To move a pipette's piston, a nut must turn the rotation of a 4 mm lead screw with 1 mm lead into 25 mm of straight travel, against up to 6 N. It runs in a bore of 11.8 mm with a keyway 4.2 mm wide that reaches 14.2 mm in front of the axis, all measured at the bore's roof, from which bore and keyway widen downward by 0.6° a side; it carries a steel piston whose knurled tail is 9 mm outside and 6.5 mm inside; and at the lowest point it must press a switch 12.7 mm in front of the axis by 0.9 mm, the switch's free top lying 16.2 mm below the nut's underside. At the top of the travel the bore's roof is 5.4 mm above that underside, with a 9.5 mm hole for the piston. Volume accuracy depends on a firm joint with the piston; 10,000 nuts a year.

Acetal runs on a steel screw with low friction, and one moulding can combine thread, key and switch finger.

- The body is 11.4 mm across and 5 mm high, so it clears the bore's roof by 0.4 mm.
- An arm 4 mm wide and 3 mm high runs in the keyway and stops the nut turning. Its play is 0.25 mm at the top of the travel and, as the keyway widens, 0.8 mm at the bottom; there the nut can turn about 3°, which on a 1 mm lead is 0.009 mm of travel.
- The piston's tail is pressed 4 mm deep into an 8.92 mm socket, 0.08 mm under its size, down to a 1 mm floor.
- The thread continues up a boss inside the piston, which gives 8 mm of thread in a body 5 mm high. Even seven turns in mesh offer about 38 mm², so 6 N presses with 0.16 MPa.
- A finger hangs 17.1 mm from the arm: 16.2 mm to reach the switch and 0.9 mm to press it.

The thread is formed on a core that unscrews.

The part in build123d (millimetres):

```python
"""Drive nut."""

from build123d import *

DRAFT = 0.6
SWITCH, SWITCH_TRAVEL, PRESSED = (4.2, 3.6, 1.9), 1.5, 0.9  # the switches close at 0.3, which leaves 0.6 to spare each way
SWITCH_H = SWITCH[2] + SWITCH_TRAVEL
MOTOR_Z = 25
SCREW_D = 4
PISTON_D = 9
PISTON_BORE = 6.5
NUT_FLOOR, NUT_H, NUT_THREAD = 1, 5, 8  # the piston's knurled tail is pressed in down to the floor
FINGER_X = -12.7
BOARD_Z = 5.2
BOARD_T = 1.2


def turned(*profile):
    """A round piece from its (radius, height) corners."""
    with BuildPart() as piece:
        with BuildSketch(Plane.XZ):
            Polygon(*profile, align=None)
        revolve(axis=Axis.Z)
    return piece.part


seat, boss, finger = PISTON_D / 2 - 0.04, PISTON_BORE / 2 - 0.15, MOTOR_Z + 1 - (BOARD_Z + BOARD_T + SWITCH_H - PRESSED)
with BuildPart() as nut:
    add(turned((SCREW_D / 2, 0), (5.7, 0), (5.6, NUT_H), (seat + 0.2, NUT_H), (seat, NUT_H - 0.4), (seat, NUT_FLOOR), (boss, NUT_FLOOR), (boss - 0.1, NUT_THREAD), (SCREW_D / 2, NUT_THREAD)))
    with BuildSketch():
        with Locations((FINGER_X - 1.25, 0)):
            Rectangle(9, 4, align=(Align.MIN, Align.CENTER))
    extrude(amount=3)
    with BuildSketch():  # presses the home switch
        with Locations((FINGER_X, 0)):
            Rectangle(2.5, 3)
    extrude(amount=-finger, taper=DRAFT)

result = nut.part
```
